Six of these hold the three hatches of a small foam-bodied aircraft, so we need 9,000 a year. Each is fixed to the end wall of a hatch opening, and a springy nylon hook on the hatch snaps under it from above.

Measure y from the end wall into the opening, and z up from the hook's mounting plane. The hook is 12 wide. Its leaf stands at y = 1.8 when free, and its barb reaches back to y = 0.7 with its ledge at z = -7.6. The barb's nose slopes.

The wall is rigid polyurethane foam of 150 kg/m³, solid for 22 behind its face, and two body halves meet on the centre line here. Air lifts each end of the hatch with up to 4 N. The catch is used daily, wet and dusty.

The hook fixes the working faces. A plate 2 mm thick pushes the leaf back by 0.2 mm, so it doesn't rattle, and leaves the barb 1.1 mm of hold. The lower edge at z = -7 leaves 0.6 mm for the barb to snap in. The top edge is bevelled 1 mm by 2 mm to lead the sloping nose past.

Glue on the foam's face alone could peel, so a tongue 2 mm thick runs 8 mm into the wall. The 4 N acts about 1.4 mm from the tongue's root: 5.6 N·mm over a section modulus of 8 mm³, or 0.7 MPa.

Nylon survives knocks, and 9,000 a year pays for an injection mould. The hook is nylon too, and dry nylon rubs and wears more on itself than on acetal, but a few short strokes a day wear it little. The profile is constant over its 12 mm width, with 1° of draft both ways from the middle, so a plain two-part tool makes it without slides.

The part in build123d (millimetres):

```python
"""Latch catch."""

from build123d import *

LATCH_W = 12
LATCH_DROP = 7
CATCH_T = 2
CATCH_TOP = 3
CATCH_TONGUE = 8
CATCH_TONGUE_Z = -2


def both(size, middle=0):
    return (middle - size / 2, middle + size / 2)


def drafted(corners, width, rounds=()):
    """A side view, drafted both ways from its middle. rounds: corner and radius."""
    with BuildPart() as piece:
        with BuildSketch(Plane.YZ) as side:
            Polygon(*corners, align=None)
            for corner, radius in rounds:
                fillet(side.vertices().sort_by_distance((*corner, 0))[0], radius)
        extrude(side.sketch, width / 2, dir=(1, 0, 0))
        draft(piece.faces() - piece.faces().filter_by(Plane.YZ), Plane.YZ, 1)
        mirror(about=Plane.YZ)
    return piece.part


low, high = both(CATCH_T, CATCH_TONGUE_Z)
with BuildPart() as catch:
    add(drafted([(0, CATCH_TOP), (0, high), (-CATCH_TONGUE, high), (-CATCH_TONGUE, low), (0, low), (0, -LATCH_DROP), (CATCH_T, -LATCH_DROP), (CATCH_T, CATCH_TOP - 2), (CATCH_T - 1, CATCH_TOP)], LATCH_W))

result = catch.part
```
